A fixed conductor must carry 630 A from a disconnector's hinge to a cable bushing, in SF6. The datum is the blade shaft's axis and the conductor's front face at the hinge; x right, y rearward, z up.

- Hinge: two blades with hubs 50 mm across grip an 8 mm thick eye, and a hexagonal shaft, 27.7 mm over its corners, turns in it.
- Bushing: a 25 mm rod with an M12 thread ends at x = −85, z = −242, y = −92.
- The next phase runs parallel, 150 mm behind. Two spacers with M8 bolts tie both together at x = 85, z = −52 and −192.
- The phase in front also comes down at x = 85. From z = −108 to −242 it runs parallel, only 92 mm ahead, and nothing ties it to this one.
- Earthed parts: contacts at x = ±15, z = −95 to −141; a rail to their left, down to −141; a wall at x = 156; the floor at z = −324. On the floor, a rib 25 mm high runs left to right at y = 11. Keep 40 mm away.
- Short circuit: 50 kA peak.
- 800 a year.

A straight run from hinge to bushing would cross the earth rail. The link therefore goes right to x = 85, down, and back to the left at z = −242. That leaves 54 mm to the earth contacts, 55 mm to the wall and 41 mm to the floor's rib.

It is 8 mm ETP copper, 32 mm wide: 630 / 256 = 2.5 A/mm². Beside the 9 mm spacer holes this rises locally to 3.4. Laser cutting gives the whole run in one piece without joints; only the last part is bent, twice, to reach 92 mm forward. Mitred corners shorten the path.

The eye is 52 mm across with a 28.2 mm bore, so the shaft's corners turn free. Silver plating serves the hinge and the bolted end.

At 50 kA the phase behind pushes with 3.3 N/mm, and the one in front, only 92 mm away, with 5.4 N/mm. Over the 140 mm between spacers that bends the link with up to 5.4 × 140² / 8 = 13.2 N m, or 54 MPa at a hole. Against the front phase the spacers lean only on the link behind, so both links also bend together; this and the longer run to the bushing are left to the short-circuit test.

The model, in CadQuery:

```python
"""Middle link."""

import math
import cadquery as cq

CLEAR = {4: 4.5, 5: 5.5, 6: 6.6, 8: 9, 10: 11, 12: 13}  # the hole that passes each screw
BEND_RADIUS = {0.8: 0.8, 1: 1, 2: 2, 3: 4, 4: 5, 5: 7, 8: 10}  # by thickness
STEP_Y = 392
BUSHING_Z = 580
BUSHING_PITCH = 125
BUSHING_TAIL = 70
BUSHING_XS = [BUSHING_PITCH * n for n in (1, 0, -1)]
POLE_PITCH, POLE_MID = 150, 510
POLE_YS = [POLE_MID + POLE_PITCH * n for n in (-1, 0, 1)]
BAR = 8
BLADE_OFF = 48
LINK_X = 85
LINK_W = 32
LINK_EYE = 52
LINK_BORE = 28.2
LINK_MITRE = 30
LINK_STEP = (42, 70)
LINK_SPACERS = [(LINK_X, z) for z in (-52, -192)]  # from the blade shaft
BLADES = (85, 822)


def slot(start, end):
    """A straight run of the link between two points (x, z)."""
    (x0, z0), (x1, z1) = start, end
    return (
        cq.Workplane("XZ", origin=((x0 + x1) / 2, 0, (z0 + z1) / 2))
        .transformed(rotate=(0, 0, math.degrees(math.atan2(z1 - z0, x1 - x0))))
        .slot2D(math.dist(start, end) + LINK_W, LINK_W)
        .extrude(-BAR)
    )


def link_crank(phase):
    return STEP_Y + BUSHING_TAIL - (POLE_YS[phase] + BLADE_OFF - BAR / 2)


phase = 1

x, z = BUSHING_XS[phase] - BLADES[0], BUSHING_Z - BLADES[1]
forward = link_crank(phase)
step, flat = [x + reach for reach in LINK_STEP]
corners = [(LINK_X - LINK_MITRE, 0), (LINK_X, -LINK_MITRE), (LINK_X, z + LINK_MITRE), (LINK_X - LINK_MITRE, z), (flat, z)]

# hinge eye and the run through the corners
link = cq.Workplane("XZ").circle(LINK_EYE / 2).extrude(-BAR)
for start, end in zip([(0, 0), *corners], corners):
    link = link.union(slot(start, end))
link = link.cut(cq.Workplane("XZ").circle(LINK_BORE / 2).extrude(-BAR))
link = link.cut(cq.Workplane("XZ").pushPoints(LINK_SPACERS).circle(CLEAR[8] / 2).extrude(-BAR))

# folded step to the bushing
inner = BEND_RADIUS[BAR]
outer = inner + BAR
fold = (
    cq.Workplane("XY", origin=(0, 0, z - LINK_W / 2))
    .moveTo(x, forward)
    .lineTo(step - outer, forward)
    .tangentArcPoint((outer, outer))
    .lineTo(step, -inner)
    .tangentArcPoint((inner, inner))
    .lineTo(flat, 0)
    .lineTo(flat, BAR)
    .lineTo(step + inner, BAR)
    .tangentArcPoint((-outer, -outer))
    .lineTo(step - BAR, forward + outer)
    .tangentArcPoint((-inner, -inner))
    .lineTo(x, forward + BAR)
    .close()
    .extrude(LINK_W)
)

# round end with the bushing's screw hole
foot = cq.Workplane("XZ", origin=(x, forward, z))
link = (
    link.union(fold)
    .union(foot.circle(LINK_W / 2).extrude(-BAR))
    .cut(foot.circle(CLEAR[12] / 2).extrude(-BAR))
)

result = link
```
